A robot's cable bundle leaves the lower arm through a round recess at the elbow, and should be held exactly on the elbow's axis, so that the joint mainly twists it. The part wanted carries the bundle's clamp there. The clamp is a block of 68 × 24 mm with the bundle 24 mm above its foot, and two M6 screws 50 mm apart; its middle must stand 96 mm out from the recess's floor. The floor has two M6 threads, 32 mm apart and 52 mm above the axis. A ring of screw heads leaves a free circle of 154 mm around the axis. Cables tug with up to about 200 N. The quantity is 1,500 a year.

The clamp needs a face square to the recess's floor, 24 mm from the elbow's axis. One bend gives that: a foot on the floor and a leg standing out, laser-cut from 6.35 mm mild steel.

The leg is 72 mm wide, to carry the 68 mm clamp, and 112 mm long, which covers the clamp centred at 96 mm. Its two M6 holes are tapped in the sheet with six turns of thread, so no nuts are needed in the narrow recess.

The foot points away from the axis, so the clamp's side stays free. It is 40 mm long and narrows to 60 mm; its outer corners are then 71 mm from the axis, inside the 77 mm radius that the screw heads leave.

A tug of 200 N at 96 mm gives 19 N m, or about 40 MPa in the leg. The bracket is tumbled and painted.

CAD program (CadQuery, mm):

```python
"""Arm bracket. The recess's floor is z = 0; the elbow's axis runs along z at x = -24, y = 0, and the brief's "above" is +x."""

import math
import cadquery as cq

CLEARANCE = {6: 6.6}
ARM_CLAMP_SPAN = 50  # between its two M6 screws
RECESS_CLAMP = (0, 96)

# A bracket with one square bend along y: the foot lies on z = 0 toward +x, the leg stands on x = 0.
thickness = 6.35
width = 72
foot_length = 40
leg_height = 112
corner_radius = 6
radius = 1.5 * thickness
flat = radius + thickness

outer_mid = flat - flat * math.cos(math.radians(45))
inner_mid = flat - radius * math.cos(math.radians(45))
bend = (
    cq.Workplane("XZ")
    .moveTo(flat, 0)
    .lineTo(flat, thickness)
    .threePointArc((inner_mid, inner_mid), (thickness, flat))
    .lineTo(0, flat)
    .threePointArc((outer_mid, outer_mid), (flat, 0))
    .close()
    .extrude(width / 2, both=True)
)

foot = (
    cq.Workplane("XY")
    .polyline([(flat, -width / 2), (foot_length, -30), (foot_length, 30), (flat, width / 2)])
    .close()
    .extrude(thickness)
    .edges("|Z and >X")
    .fillet(corner_radius)
)

leg = (
    cq.Workplane("YZ")
    .center(0, (flat + leg_height) / 2)
    .rect(width, leg_height - flat)
    .extrude(thickness)
    .edges("|X and >Z")
    .fillet(corner_radius)
)

clamp_screws = (
    cq.Workplane("YZ")
    .center(*RECESS_CLAMP)
    .pushPoints([(-ARM_CLAMP_SPAN / 2, 0), (ARM_CLAMP_SPAN / 2, 0)])
    .circle(6 / 2)
    .extrude(10)
)

foot_holes = (
    cq.Workplane("XY")
    .pushPoints([(28, y) for y in (-16, 16)])
    .circle(CLEARANCE[6] / 2)
    .extrude(7)
)

result = bend.union(foot).union(leg).cut(clamp_screws).cut(foot_holes)
```
